Each end of a water-cooled induction coil needs a block that joins it to the transformer, electrically and for water. The two blocks are alike and stand 1.5 mm apart; that gap's middle plane is the datum. Ten a year.

The coil is 8 mm copper tube with a 1 mm wall, brazed in from above, 7 mm from the datum. The transformer's flat copper pad has two M6 threads at ±19 mm from the tube's axis, 20 mm from the datum. Water comes from a hose tail with a 9 mm long M14 × 1.5 thread and a 19 mm hexagon, pointing straight away from the datum.

A cover leaves 58 mm of width, 40 mm of depth, and 42.5 mm of height with the screw heads. The current is at 25 kHz, up to 35 kW in all, and cooling water flows at 12 l/min and 6 bar.

Current wants a broad, flat contact and water wants a short passage; a solid copper block gives both. It is sawn from bar, milled to 56 × 30 × 36 mm, so that the pad's side is flat and the hose tail can seal, and drilled in a jig.

The tube enters an 8.1 mm reamed hole, 15 mm deep, which leaves a film for the braze. Below it a 6 mm hole, equal to the tube's bore, runs down to meet the water port. The port comes in from the far side, 12 mm above the pad, and has 12 mm of full M14 × 1.5 thread. Its drill stops just past the tube's axis, so about 2 mm of copper still closes the side toward the other terminal.

Two 6.6 mm holes pass the M6 screws on either side of the port, with 9 mm of copper between. They press the block on its pad along both sides of the water, where the heat leaves. With the 6 mm heads the height is 42 mm, inside the cover.

The model, in CadQuery:

```python
"""Terminal."""

import cadquery as cq

TAP_DRILL = {3: 2.5, 4: 3.3, 5: 4.2, 6: 5, 8: 6.8, 10: 8.5, 12: 10.2, 14: 12.5, 16: 14, 18: 17, 20: 17.5, 33: 31.5}
CLEARANCE = {3: 3.4, 4: 4.5, 5: 5.5, 6: 6.6, 8: 9, 10: 11, 12: 13.5, 16: 17.5, 20: 22}


def row(pitch, count, y=0.0):
    return [((k - (count - 1) / 2) * pitch, y) for k in range(count)]


WATER_M = 14  # the port's thread is M14 x 1.5
TERMINAL, TERMINAL_GAP, TERMINAL_SCREWS, WATER_Z, WATER_BORE = (56, 30, 36), 1.5, row(38, 2, 20), 12, 6
COIL_TUBE = 8
COIL_SUNK = 14
STEM_Y = 7


def drill_body(plane, origin, d, depth, tap=0, thread=0):
    """The room that a drill and its tap leave, from the mouth at origin down the plane's y axis."""
    r = (tap or d) / 2
    core = [(r, -thread), (d / 2, -thread)] if tap else []
    points = [(0, 0), (r, 0), *core, (d / 2, -depth), (0, -depth - 0.3 * d)]
    return cq.Workplane(plane, origin=origin).polyline(points).close().revolve(360, (0, 0, 0), (0, 1, 0))


TERMINAL_TOP = (0, STEM_Y, TERMINAL[2])
TERMINAL_SIDE = (0, TERMINAL_GAP / 2 + TERMINAL[1], WATER_Z)

block = (
    cq.Workplane("XY", origin=(0, (TERMINAL_GAP + TERMINAL[1]) / 2, 0))
    .box(*TERMINAL, centered=(True, True, False))
    .faces(">Z")
    .workplane(origin=(0, 0, TERMINAL[2]))
    .pushPoints(TERMINAL_SCREWS)
    .hole(CLEARANCE[6])
    .cut(drill_body("XZ", TERMINAL_TOP, WATER_BORE, TERMINAL[2] - WATER_Z + 2))
    .cut(drill_body("XZ", TERMINAL_TOP, COIL_TUBE + 0.1, COIL_SUNK + 1))
    .cut(drill_body("XY", TERMINAL_SIDE, TAP_DRILL[WATER_M], TERMINAL[1] - STEM_Y + 1, WATER_M, 12))
)

result = block
```
